Beads slide down a fixed upright wire through a clamp that opens to let them pass and shuts to hold the wire. Two jaws make a clamp; one part should do for both sides. The datum is the middle of the clamp's base, x outward, y sideways.

- Wire: 0.8 mm, at (24, 0).
- Pivots: 2 mm pins at (10, ±7), between lugs 6.1 mm apart.
- A plunger, 2 mm across, comes out along x at y = 0, 1.7 mm above the jaws' mid-height. Its tip rests at x = 8 and advances 1.1 mm to open the jaws. Shut jaws must not touch it.
- A compression spring, 3.3 mm across, lies along y at x = 5.9, 1.3 mm below mid-height, 9.2 mm long when fitted. It pushes the jaws' tails apart with 7.4 N.
- Open, the jaws must pass a 3.1 mm bead.
- 2,400 a year, in a dry and dusty hall.

The jaw is a two-armed lever with a pocket, a heel and a groove, only about 22 mm long. Metal injection moulding forms all of that in one shot, in 304 stainless.

It is symmetrical about mid-height, so the same jaw turned over makes the other side. The spring sits off mid-height, and its pocket therefore runs through the full 5.9 mm.

The spring acts 4.1 mm behind the pivot and the wire lies 14 mm in front, so each jaw grips with 7.4 × 4.1 / 14 = 2.2 N. A shallow groove of the wire's own radius centres it, set 0.03 mm deep into the wire so that the jaws close on the wire and not on each other.

The heel stands 0.2 mm off the resting plunger, which leaves 0.9 mm of useful stroke. At about 6.1 mm from the pivot, that moves the groove 0.9 × 14 / 6.1 = 2.1 mm. A pair opens about 4 mm. The gripping end is 4.4 mm high, for a good length of contact.

The part in build123d (millimetres):

```python
"""Grip jaw of the +y side. The origin is its pivot's axis at mid-height, which lies at (10, 7) from the middle of the clamp's base."""

from build123d import *

SHAFT_U = -14
JAW_H = 5.9
JAW_PIVOT = (10, 7)
JAW_SPRING_U = 5.9
JAW_SPRING_V = 4.6
JAW_BITE, HEEL_PLAY = 0.03, 0.2  # a shut jaw rests on the wire, with its heel clear of the plunger
PLUNGER_L = 16
CAM_BASE = 6
WIRE_U = 24
WIRE_D = 0.8
PX = (1, 0, 0)
PY = (0, 1, 0)
PZ = (0, 0, 1)
CUT = Mode.SUBTRACT
HANGING = (Align.CENTER, Align.CENTER, Align.MAX)


def outline(corners):
    """A closed sketch through corners (x, y) or (x, y, radius)."""
    with BuildSketch() as sketch:
        Polygon(*[c[:2] for c in corners], align=None)
        for x, y, radius in (c for c in corners if len(c) == 3):
            fillet(sketch.vertices().sort_by_distance((x, y, 0))[0], radius)
    return sketch.sketch


def prism(axis, shape, a, b, mode=Mode.ADD):
    """Extrudes corners or a sketch, drawn in the other two coordinates, from a to b along the axis."""
    a, b = sorted((a, b))
    plane, way = {"X": (Plane.YZ.offset(a), PX), "Y": (Plane.XZ.offset(-a), PY), "Z": (Plane.XY.offset(a), PZ)}[axis]
    extrude(plane * (outline(shape) if isinstance(shape, list) else shape), b - a, dir=way, mode=mode)


def drill(points, way, d, depth):
    """Holes into a face that looks toward way."""
    with Locations(*[Plane(p, z_dir=way) for p in points]):
        Cylinder(d / 2, depth, align=HANGING, mode=CUT)


finger = 4.4
tip = 4.4

local = lambda corners: [(c[0] - JAW_PIVOT[0], c[1] - JAW_PIVOT[1], *c[2:]) for c in corners]
u0, u1, heel = JAW_SPRING_U - 1.7, JAW_SPRING_U + 1.7, SHAFT_U + CAM_BASE + PLUNGER_L + HEEL_PLAY
with BuildPart() as part:
    prism("Z", local([(3.4, 3.8), (u0, 3.8), (u0, JAW_SPRING_V), (u1, JAW_SPRING_V), (u1, 3.8), (heel, 3.8), (heel, 0.35), (10.6, 0.35, 0.5),
                      (10.6, 3.5, 0.5), (12.8, 4.6), (12.8, 9.6, 2.5), (3.4, 8.6, 1)]), -JAW_H / 2, JAW_H / 2)
    prism("Z", local([(12, 5), (12.8, 4.6), (20, 1.1), (20, 4.6), (12, 8.6)]), -finger / 2, finger / 2)
    prism("Z", local([(20, 1.1), (22, 0.15), (25.5, 0.15), (25.5, 1.85, 0.8), (20, 4.6)]), -tip / 2, tip / 2)
    drill([(WIRE_U - JAW_PIVOT[0], -JAW_PIVOT[1] - JAW_BITE, JAW_H / 2)], PZ, WIRE_D, JAW_H)
    drill([(0, 0, JAW_H / 2)], PZ, 2.03, JAW_H)

result = part.part
```
